This link of a heavy arm's parallelogram joins a crank below to the forearm's housing above, on two parallel 40 mm pins 1050 mm apart, each with a pair of 30208 taper roller bearings 6 mm apart and two 50 × 80 × 8 seals, in forks with a 70 mm gap whose closed sides stay 60 mm clear of the pin. From the lower pin, with x forward and z up, a counterweight with a slot 90 mm wide straddles the link and is drawn against it at x = −178 by two M20 screws at z = 465 and 595, and a polyurethane buffer 140 × 64 mm sits upright at x = −18, z = 320 on two M8 screws 77 mm apart. The link swings up to 66° from square to the crank, whose bridge lies ahead of the lower pin; it pulls 72 kN under full load and 184 kN for a moment at the drive's peak, and 150 are needed a year.

Eyes, counterweight seat and buffer pad in one piece make this a casting: ductile iron, sand-cast and austempered, with both eyes bored on a gantry mill so that the 1050 mm holds. Iron grows as it is austempered, so all machining comes after that, with carbide tools.

Each eye is 110 mm across and 64 wide, which leaves 3 mm to either side of the fork. The bearings seat from both faces against a 6 mm rib. Toward the eyes the link thins to 52 mm to enter the forks.

The crank's bridge would strike a straight link, so the body lies behind the line of the pins, about 145 mm deep and 84 wide. That offset adds bending. Under full load I reckon 55 MPa in the lower neck, 11 from the pull itself and 44 from its offset of 54 mm on a section modulus of 88 cm³, and I estimate 166 at the rib. The momentary peak is about 2.5 times that, some 425 MPa at the rib. Ordinary ductile iron yields below this. In EN-GJS-500-7, which yields at 290 MPa in thick walls, the link might be pulled with only 110 kN, or some 255 MPa at the rib, and the drive would be left with 60% of its peak at 66°. So the link is austempered to EN-GJS-900-8, which yields at 600 MPa, 1.4 times the stress at the rib. It bears the full peak in the folded pose, and asks no torque limit of the drive. The foundry alloys the iron so that it hardens through the 84 mm body.

The M20 screws pass through from front to back, with their heads on spot faces. Side pockets thin the middle to 52 mm under the counterweight.

CAD program (CadQuery, mm):

```python
"""Rear link."""

import math
import cadquery as cq

ARM_L = 1050  # between the two pins
HEAVY = 0.05
LEAD_IN = 0.8
LINK_HALF = 42
EYE_D = 110
EYE_HALF = 32
LINK_OUTLINE = [(52, 15, 12), (22, 66, 100), (8, 100, 12), (-28, 230, 200), (-28, 400, 600), (-2, 810, 600), (30, 985, 80), (52, 1035, 12),
                (-52, 1040, 12), (-170, 480, 400), (-177, 365, 200), (-50, 15, 12)]
LINK_NECKS = ((215, -40, -50), (ARM_L - 265, 48, 58))  # it thins toward each eye along a slanted line: height, slant, run
LINK_PAD_X = -178
EYE_WEB = 3
EYE_BEARING_D = 80  # taper roller bearing 30208
WEIGHT_Z = 530
WEIGHT_SCREW_X = -32
BUFFER_X, BUFFER_Z = -18, 320
BUFFER_SCREWS = 77  # apart
LINK_WEB = 26
LINK_TOOLING = [(-100, 505), (-75, 670)]  # under the counterweight


def outline(face, corners):
    """A closed outline on a workplane from corners (u, v, radius)."""
    points = [cq.Vector(u, v) for u, v, _ in corners]
    for k, (p, (_, _, r)) in enumerate(zip(points, corners)):
        a = (points[k - 1] - p).normalized()
        b = (points[(k + 1) % len(points)] - p).normalized()
        half = a.getAngle(b) / 2
        leg = r / math.tan(half)
        start = p + a * leg
        face = face.lineTo(start.x, start.y) if k else face.moveTo(start.x, start.y)
        if r:
            middle = p + (a + b).normalized() * (leg * (1 - math.sin(half)) / math.cos(half))
            face = face.threePointArc(middle, p + b * leg)
    return face.close()


# side view: u is x, v is z
link = (
    outline(cq.Workplane("XZ", origin=(0, LINK_HALF, 0)), LINK_OUTLINE)
    .extrude(2 * LINK_HALF)
    .faces("|Y").edges().fillet(7)
)

for z, slant, run in LINK_NECKS:
    far = math.copysign(ARM_L + 200, run)
    s, c = math.sin(math.radians(slant)), math.cos(math.radians(slant))
    half = [(-far, 50, 0), (0, 50, 0), (run, LINK_WEB, 30), (far, LINK_WEB, 0)]
    face = cq.Workplane(cq.Plane(origin=(0, 0, z), xDir=(s, 0, c), normal=(c, 0, -s))).workplane(offset=-ARM_L)
    neck = outline(face, half + [(u, -v, r) for u, v, r in reversed(half)]).extrude(2 * ARM_L)
    link = link.intersect(neck)

for z in (0, ARM_L):
    link = link.union(cq.Workplane("XZ", origin=(0, EYE_HALF, z)).circle(EYE_D / 2).extrude(2 * EYE_HALF))

# pads for the counterweight and the buffer
weight_pad = (
    cq.Workplane("YZ", origin=(LINK_PAD_X, 0, WEIGHT_Z))
    .rect(48, 208)
    .extrude(-110 - LINK_PAD_X)
    .edges("|X").fillet(14)
)
buffer_pad = (
    cq.Workplane("YZ", origin=(BUFFER_X - 20, 0, BUFFER_Z))
    .rect(66, 148)
    .extrude(20)
    .edges("|X").fillet(6)
)
link = link.union(weight_pad).union(buffer_pad)

# recesses that leave the web
recess = (
    outline(cq.Workplane("XZ", origin=(0, 60, 0)), [(-52, 470, 14), (-52, 700, 14), (-100, 700, 14), (-146, 470, 14)])
    .extrude(60 - LINK_WEB)
    .faces("|Y").edges().fillet(5)
)
link = link.cut(recess).cut(recess.mirror("XZ"))

# bearing seats on both sides of each eye's web
seat = (EYE_BEARING_D - HEAVY) / 2
web_bore = (EYE_BEARING_D - 10) / 2
eye_bore = (
    cq.Workplane("XY")
    .polyline([
        (0, -EYE_HALF), (seat + LEAD_IN, -EYE_HALF), (seat, LEAD_IN - EYE_HALF), (seat, -EYE_WEB), (web_bore, -EYE_WEB),
        (web_bore, EYE_WEB), (seat, EYE_WEB), (seat, EYE_HALF - LEAD_IN), (seat + LEAD_IN, EYE_HALF), (0, EYE_HALF),
    ])
    .close()
    .revolve(360, (0, 0, 0), (0, 1, 0))
)
for z in (0, ARM_L):
    link = link.cut(eye_bore.translate((0, 0, z)))

# tooling holes, and the counterweight's M20 screws
link = (
    link
    .copyWorkplane(cq.Workplane("XZ", origin=(0, -LINK_HALF, 0)))
    .pushPoints(LINK_TOOLING)
    .hole(8)
    .copyWorkplane(cq.Workplane("YZ", origin=(WEIGHT_SCREW_X + 24, 0, WEIGHT_Z)))
    .pushPoints([(0, -65), (0, 65)])
    .cboreHole(22, 36, 24)
)

# tapped M8 holes for the buffer
tapped = (
    cq.Workplane("XY")
    .polyline([(0, 0), (0, 4), (-17, 4), (-17, 3.4), (-20, 3.4), (-20 - 0.3 * 6.8, 0)])
    .close()
    .revolve(360, (0, 0, 0), (1, 0, 0))
)
for z in (BUFFER_Z - BUFFER_SCREWS / 2, BUFFER_Z + BUFFER_SCREWS / 2):
    link = link.cut(tapped.translate((BUFFER_X, 0, z)))

result = link
```
